- Job: carries a gas cylinder low in a wheeled outdoor oven stand, and ties the stand's four legs together.
- Datum: centre of the top face; x to the sides, y to the back.
- Cylinder: 17 kg (170 N), standing on a foot ring of 200 mm or 310 mm. Either must be centred.
- Four sockets, 1.5 mm steel channels open at the top, are welded underneath. Each is 68.2 mm wide and 27.4 mm deep. Their centre lines start at (0, ±50) and run out at 45° to the corners, from 145 to 248 mm along.
- Each socket passes on up to 133 N of outward pull from a leg.
- M6 bolts enter the sockets' sides 237 mm along and must stay within reach of a key.
- Rain must not stand in it.
- 20,000 a year.

The tray must centre two ring sizes, span four sockets and shed water. I press it from 1.5 mm DC01, a drawing steel that welds readily.

Two concentric recesses, each 6 mm deep with sloping walls, form in one draw. The outer floor is flat to about 317 mm for the large ring. The 200 mm ring settles on the rounded foot of the inner slope. The outer recess's mouth, about 339 mm across, stays 11 mm clear of the sockets' inner ends. A 6 mm hole drains the lowest floor.

The deck is 364 x 464 mm, with a tongue at each corner that covers its socket to the end. Skirts 28 mm deep stiffen the four edges. Their ends just touch the sockets' sides and are welded there, because the load passes from skirt to socket at that line. They stop inboard of the bolts, which stay open to the key. Strength at the skirt ends is to be proven by loading a first sample.

The part in CadQuery (millimetres):

```python
"""Tray."""

import math
import cadquery as cq

SPREAD = 50
ROOT2 = math.sqrt(2)
CORNERS = [(1, -1, -45), (1, 1, 45), (-1, 1, 135), (-1, -1, -135)]
ARMS = [cq.Location((0, y * SPREAD, 0), (0, 0, turn)) for x, y, turn in CORNERS]
SHEET_T = 1.5
ARM_T = 2
FIT = 0.3  # room a side, for coat and tolerances, where pieces slide together
DRAIN_D = 6  # rain hole
LEG_W = 60
CLAMP_HALF = LEG_W / 2 + FIT
TRAY_X = 182
TRAY_Y = 232
SKIRT = 28
SKIRT_EAR = 2 * SHEET_T  # below its bend a skirt reaches on to the sockets, and is welded to them
RECESSES, RECESS_DEPTH, RECESS_RUN, RECESS_R = (335, 215), 6, 7, 5  # the inner floor takes a 200 mm cylinder foot ring
SOCKET_S = (145, 248)
ARM_W = 2 * (CLAMP_HALF + ARM_T)
SOCKET_W = ARM_W + 2 * (FIT + SHEET_T)


def tray_deck():
    """The tray's flat top between its four bends, with a tongue over each socket."""
    x, y, half = TRAY_X - 2 * SHEET_T, TRAY_Y - 2 * SHEET_T, SOCKET_W / 2
    deck = cq.Workplane().rect(2 * x, 2 * y).extrude(-SHEET_T)
    for arm in ARMS:
        plane = cq.Plane(arm)
        deck = deck.cut(cq.Workplane(plane).center(SOCKET_S[1] + half, 0).rect(SOCKET_W, SOCKET_W).extrude(-SHEET_T))
        tongue = cq.Workplane(plane).center(SOCKET_S[1] - half, 0).rect(SOCKET_W, SOCKET_W).extrude(-SHEET_T)
        deck = deck.union(tongue.edges("|Z").fillet(SHEET_T))
    return deck


def skirt(length):
    """A skirt along X with its bend, on a deck edge at y = 0; the deck lies on the -Y side."""
    t = SHEET_T
    bend = (
        cq.Workplane("YZ")
        .moveTo(0, 0)
        .threePointArc((t * ROOT2, t * (ROOT2 - 2)), (2 * t, -2 * t))
        .lineTo(t, -2 * t)
        .threePointArc((t / ROOT2, t / ROOT2 - 2 * t), (0, -t))
        .close()
        .extrude(length / 2, both=True)
    )
    leg = cq.Workplane().box(length + 2 * SKIRT_EAR, t, SKIRT - 2 * t).translate((0, 1.5 * t, -t - SKIRT / 2))
    return bend.union(leg)


def recess_bends(offset):
    """Start, middle and end of each bend in the recess profile, at a height above the middle of the sheet."""
    angle = math.atan2(RECESS_DEPTH, RECESS_RUN)
    arcs = []
    for (x, z), side in zip(steps, (1, -1, 1, -1)):
        cx, cz = x + side * RECESS_R * math.tan(angle / 2), z - side * RECESS_R
        r = side * RECESS_R + offset
        arcs.append([(cx - r * math.sin(a), cz + r * math.cos(a)) for a in (0, angle / 2, angle)[::side]])
    return arcs


t, rim = SHEET_T, RECESSES[0] / 2 + RECESS_RUN
steps = [(d / 2 - run, -t / 2 - (i + k) * RECESS_DEPTH) for i, d in enumerate(RECESSES) for k, run in enumerate((0, RECESS_RUN))]

part = tray_deck().cut(cq.Workplane().circle(rim).extrude(-t))

# the stepped recess, with a drain hole in its floor
profile = cq.Workplane("XZ").moveTo(rim, 0)
for start, middle, end in recess_bends(t / 2):
    profile = profile.lineTo(*start).threePointArc(middle, end)
floor = steps[-1][1]
profile = profile.lineTo(DRAIN_D / 2, floor + t / 2).lineTo(DRAIN_D / 2, floor - t / 2)
for start, middle, end in reversed(recess_bends(-t / 2)):
    profile = profile.lineTo(*end).threePointArc(middle, start)
part = part.union(profile.lineTo(rim, -t).close().revolve(360, (0, 0, 0), (0, 1, 0)))

# the skirts; each bend stops one thickness short of the tongues
x, y, clear = TRAY_X - 2 * SHEET_T, TRAY_Y - 2 * SHEET_T, SOCKET_W / ROOT2 + SHEET_T
a, b = y - SPREAD - clear, x + SPREAD - clear
for half, reach, turn in [(a, y, 0), (b, x, 90), (a, y, 180), (b, x, 270)]:
    part = part.union(skirt(2 * half).translate((0, reach, 0)).rotate((0, 0, 0), (0, 0, 1), turn))

result = part
```
